- Cover for the outer face of a leg joint on a walking exoskeleton. Hands, clothes and crutches brush past it.
- It sits on a flat round cheek, 102 mm in diameter. Datum: the joint axis, at the cheek's face.
- To be hidden: a 24 mm centre hole, and eight flush M5 screw heads on a 54 mm circle that reach out to a radius of 32.6 mm.
- The cheek offers four tapped M3 holes on a 65 mm circle, at 0°, 90°, 180° and 270°.
- It may stand out 8 mm at most.
- It carries no load beyond knocks, and comes off for service.
- Yearly need: 240.

A flat disc does this job. It is milled from 6061 sheet taped to the machine's plate: first the underside, then face, holes and outline.

The radius is 38 mm. That covers the M5 heads, which end at 32.6 mm, and gives the countersinks of the cap's own M3 screws, which reach 35.9 mm, a full rim.

It is 3 mm thick, well inside the 8 mm allowed. The outer edge has a 1.5 mm chamfer and the screws are flush, so cloth has nothing to catch on.

The underside is recessed by 1.2 mm out to a radius of 29 mm. The recess stops just short of the screws, so they clamp the full thickness and the cap seats on a ring near its edge. A shallow groove, 0.8 mm deep, runs round the face and leaves 1 mm of metal over the recess.

The model, in build123d:

```python
"""Cheek cap."""

from math import cos, radians, sin
from build123d import *

CLEAR = {2: 2.4, 2.5: 2.9, 3: 3.4, 4: 4.5, 5: 5.5, 6: 6.6, 8: 9}
LEAD_IN = 0.5


def polar(r, angle, about=(0, 0)):
    return about[0] + r * cos(radians(angle)), about[1] + r * sin(radians(angle))


def circle_of(r, count, start=0, about=(0, 0)):
    return [polar(r, start + 360 * k / count, about) for k in range(count)]


CHEEK_IN = 23
CHEEK_T = 6
CAP_R = 38
CAP_T = 3
CHEEK_OUT = CHEEK_IN + CHEEK_T
IDLE_OUT = 29.8
CAP_RECESS = IDLE_OUT - CHEEK_OUT + 0.4
CAP_SCREWS = circle_of(32.5, 4)
HANG = (Align.CENTER, Align.CENTER, Align.MAX)
CUT = Mode.SUBTRACT


def face(axis, at, out=1):
    """A plane square to an axis. Its two coordinates are the other two axes in order, whichever way (out) it looks."""
    def place(u, v):
        origin = {"x": (at, u, v), "y": (u, at, v), "z": (u, v, at)}[axis]
        return Plane(origin, x_dir=(0, 1, 0) if axis == "x" else (1, 0, 0), z_dir=[out * (axis == a) for a in "xyz"]).location
    return place


def holes(on, spots, d, depth):
    with Locations(*[on(*spot) for spot in spots]):
        Cylinder(d / 2, depth, align=HANG, mode=CUT)


def seats(on, spots, d, depth, mouth=None):
    """Bores with a lead-in."""
    mouth = mouth or d + 2 * LEAD_IN
    holes(on, spots, d, depth)
    with Locations(*[on(*spot) for spot in spots]):
        Cone(d / 2, mouth / 2, (mouth - d) / 2, align=HANG, mode=CUT)


def countersunk(on, spots, m, depth):
    """For ISO 10642 heads."""
    seats(on, spots, CLEAR[m], depth, 2.24 * m)


def outline(points, r=0):
    """A polygon; a third number at a corner is its radius."""
    with BuildSketch(mode=Mode.PRIVATE) as sketch:
        Polygon(*[p[:2] for p in points], align=None)
        for x, y, *own in points:
            if radius := (own[0] if own else r):
                fillet(sketch.vertices().sort_by_distance((x, y, 0))[0], radius)
    return sketch.sketch


def turned(profile, mode=Mode.ADD):
    """Revolves (radius, z) corners about Z."""
    revolve([Plane.XZ * f for f in outline(profile).faces()], Axis.Z, mode=mode)


underside = [(0, CAP_RECESS), (29, CAP_RECESS), (29, 0)]

with BuildPart() as disc:
    turned(underside + [(CAP_R, 0), (CAP_R, CAP_T - 1.5), (CAP_R - 1.5, CAP_T), (26, CAP_T), (26, CAP_T - 0.8), (22.5, CAP_T - 0.8), (22.5, CAP_T), (0, CAP_T)])
    countersunk(face("z", CAP_T), CAP_SCREWS, 3, CAP_T)

result = disc.part
```
